- Needed: 5,000 a year of the flexible middle of a servo shaft coupling, which passes torque without play between two slightly misaligned hubs.
- Datum: first hub's shoulder, z = 0. The second hub mirrors it, with its shoulder at z = 18.
- Hubs: 304 stainless, 25 mm diameter. From each shoulder a 19.67 mm spigot stands 3 mm inward, with an R0.8 nose. The groove at its root starts on the shoulder at 20.63 mm diameter, curves in at R0.665 through 115°, then back at R1.335 through 25°.
- Shafts: 10 mm, may reach inside.
- Torque: 2 N m, peaks 4 N m. Stiffness at least 1,030 N m/rad.
- Movement, one at its limit or a share of each: 1.3 mm closing, 0.5 mm opening, 2°, 0.15 mm offset. Full closing may push with 20 N at most.
- It should stay inside the hubs' outline.
- Oil mist, -20 to +100 °C, up to 15,000 rpm.

High twist stiffness with a soft axial spring calls for a thin folded tube. Three 304 plies of 0.055 mm share the torque, yet bend separately. A solid 0.165 mm wall would be nine times as stiff in bending.

The plies are seam-welded tubes, telescoped and hydroformed together. Five U-shaped folds at 2.1 mm pitch run from a 17 mm bore, well clear of the shafts, to 24.5 mm crests, inside the hubs' outline. Root shear at 2 N m is 2,000 / (2π × 8.58² × 0.165) = 26 MPa. The gaps are 0.8 mm, and full closing takes only 0.26 mm from each pitch.

Each end becomes a 20 mm neck, swaged onto its spigot from an extra half fold. Its foot follows the groove, which holds it while the flared rim is welded to the shoulder. The outer tube's seam stays 0.03 mm proud.

I estimate 1,400 N m/rad and 13 N at full closing. Both need a test, as do fatigue life and the 4 N m peak.

The part in CadQuery (millimetres):

```python
"""Bellows. The first hub's shoulder is at z = -2.7 here, the second's at 15.3."""

from math import cos, radians, sin
import cadquery as cq

LENGTH = 37
HUB_L = 9.5
FOLDS = 5
FOLD_PITCH = 2.1
FOLD_W = 1.3
CREST_D = 24.5
TUBE_BORE = 17  # the roots keep it
PLY, PLIES = 0.055, 3  # telescoped tubes that slide on each other between the welds, drawn as one wall
NECK_D = 20
CRIMP_R, CRIMP_ANGLE = 1.5, 25  # the neck's foot is rolled into the spigot's groove, which holds it tight for welding
FLARE_R = 0.5  # its rim turns outward, lies flat on the hub's shoulder and is welded there
SEAM_H = 0.03  # the outer tube's lengthwise weld, rolled nearly flush
SEAM_ARC = 5
WALL = PLIES * PLY
ROOT_D = TUBE_BORE + 2 * WALL
FOOT_D = NECK_D + 2 * FLARE_R - 2 * (FLARE_R + CRIMP_R) * (1 - cos(radians(CRIMP_ANGLE)))
BELLOWS_L = LENGTH - 2 * HUB_L
FORMED_L = (FOLDS + 1) * FOLD_PITCH  # before swaging, with half a fold at each end for the necks
GAP = FOLD_PITCH - FOLD_W
NECK_L = (BELLOWS_L - FOLDS * FOLD_PITCH - GAP) / 2


def neck_foot(inset, z):
    """Flare and crimp of a neck that stands on a shoulder at z, inset from the neck's outside: rim, middle of the flare, flare to crimp, crimp to neck."""
    r, angle = FLARE_R + inset, radians(CRIMP_ANGLE)
    middle = (radians(90) + angle) / 2
    x, y = FOOT_D / 2, z + WALL + FLARE_R  # the flare's centre
    return (
        (x, y - r),
        (x - r * sin(middle), y - r * cos(middle)),
        (x - r * cos(angle), y + r * sin(angle)),
        (NECK_D / 2 - inset, y + (FLARE_R + CRIMP_R) * sin(angle)),
    )


def bellows_face(profile, inset, up):
    """Draw one face of the wall as (r, z), inset from the outside: neck, U-shaped roots and crests, neck. The formed length starts at z = 0."""

    def at(r, z):
        return r, z if up else FORMED_L - z

    neck, root, crest = (d / 2 - inset for d in (NECK_D, ROOT_D, CREST_D))
    root_r, crest_r = GAP / 2 + inset, FOLD_W / 2 - inset
    shoulder_r = neck - root - root_r
    start = (FORMED_L - BELLOWS_L) / 2
    rim, flare, bend, crimp = neck_foot(inset, start)
    z = start + NECK_L - inset
    profile = (
        profile.lineTo(*at(*rim))
        .threePointArc(at(*flare), at(*bend))
        .tangentArcPoint(at(*crimp), relative=False)
        .lineTo(*at(neck, z - shoulder_r))
        .tangentArcPoint(at(root + root_r, z), relative=False)
    )
    z += 2 * root_r
    profile = profile.tangentArcPoint(at(root + root_r, z), relative=False)
    for _ in range(FOLDS):
        profile = profile.lineTo(*at(crest - crest_r, z))
        z += 2 * crest_r
        profile = profile.tangentArcPoint(at(crest - crest_r, z), relative=False).lineTo(*at(root + root_r, z))
        z += 2 * root_r
        profile = profile.tangentArcPoint(at(root + root_r, z), relative=False)
    # the neck at the far end: the upper one on the way up, the lower one on the way down
    return (
        profile.tangentArcPoint(at(neck, z + shoulder_r), relative=False)
        .lineTo(*at(crimp[0], FORMED_L - crimp[1]))
        .tangentArcPoint(at(bend[0], FORMED_L - bend[1]), relative=False)
        .threePointArc(at(flare[0], FORMED_L - flare[1]), at(rim[0], FORMED_L - rim[1]))
    )


bellows = cq.Workplane("XZ")
for outer, inner, arc in ((0, WALL, 360), (-SEAM_H, PLY, SEAM_ARC)):  # the wall, then its seam
    rim = neck_foot(inner, (FORMED_L - BELLOWS_L) / 2)[0]
    profile = bellows_face(cq.Workplane("XZ").moveTo(*rim), outer, up=True)
    profile = bellows_face(profile, inner, up=False).close()
    layer = profile.revolve(arc, (0, 0, 0), (0, 1, 0))
    bellows = bellows.union(layer) if bellows.solids().size() else layer

result = bellows
```
